An operator lowers an open wafer cassette onto a lift's tray. At the tray's operator-side corner, away from the column, a guide must turn a badly placed cassette back toward its nest. Datum: the tray's top, under the cassette's H-bar at the midline. Sizes are toward the operator, then aside.

- The guiding face runs from 95, 126 to 131, 88. The cassette's room lies inside it.
- Finer locators take over at a height of 17.5; the guide must act at least 8 sooner.
- The lowest wafer lies at 29.4, and nothing may reach it.
- A deck plate, 1.5 thick, ends in a corner at 110, 112.5, rounded to 5.
- The tray, 2 thick, has countersunk M3 holes at 139.5, 114 and 121.5, 134. It ends at 148, 162.5.
- A cassette set down hard gives 100 N.
- Contact may shed few particles. Isopropanol; 150 a year.

Plastic cassettes will rub on this guide close to open wafers, so I choose natural acetal: it is smooth, slides well and withstands isopropanol. At 150 a year it is milled from solid, without a mould.

The block is 28 high. A cassette meets it 10.5 before the locators, and its top stays 1.4 below the lowest wafer. A 5 mm chamfer along the slanted face and the short face beside it leads the cassette inward.

In plan it is a five-sided block that stands in the tray's corner behind the guiding face. The slant passes the deck plate's rounded corner with about 0.5 to spare, so the guide sits flat on the tray.

Two M3 screws come up from below, so no head lies in the cassette's way. A 100 N push on the chamfer, 25.5 up, tips the block about its outer corner, 27 from the screws: 100 × 25.5 / 27 / 2 = 47 N each. Threads 10 deep carry that easily in acetal.

The part in CadQuery (millimetres):

```python
"""Outer cassette guide.

x runs toward the operator and reads 128 more than the brief's sizes, which start at the H-bar;
y runs aside from the midline, and z up from the tray's top.
"""

import cadquery as cq

PITCH = {2: 0.4, 2.5: 0.45, 3: 0.5, 4: 0.7, 5: 0.8, 6: 1}
DEEP_THREAD = {3: 10, 4: 12, 5: 13.5}  # tapped depths
DRILL_POINT = 0.3
GUIDE_PLAN, GUIDE_HIGH, GUIDE_LEAD = [(276, 145), (223, 145), (223, 126), (259, 88), (276, 88)], 28, 5
GUIDE_FIXINGS = [(267.5, 114), (249.5, 134)]


def tap(m, depth):
    """Blind thread, upwards from the origin; the tap drill goes three pitches deeper."""
    pilot = m - PITCH[m]
    pilot_depth = depth + 3 * PITCH[m]
    return (
        cq.Workplane("XZ")
        .polyline([
            (0, 0),
            (m / 2, 0),
            (m / 2, depth),
            (pilot / 2, depth),
            (pilot / 2, pilot_depth),
            (0, pilot_depth + DRILL_POINT * pilot),  # the drill's point
        ])
        .close()
        .revolve(360, (0, 0), (0, 1))
    )


guide = (
    cq.Workplane("XY")
    .polyline(GUIDE_PLAN)
    .close()
    .extrude(GUIDE_HIGH)
    .edges(cq.selectors.BoxSelector((223, 80, GUIDE_HIGH - 1), (280, 110, GUIDE_HIGH + 1)))
    .chamfer(GUIDE_LEAD)  # lead-in for the cassette
)
for x, y in GUIDE_FIXINGS:
    guide = guide.cut(tap(3, DEEP_THREAD[3]).translate((x, y, 0)))

result = guide
```
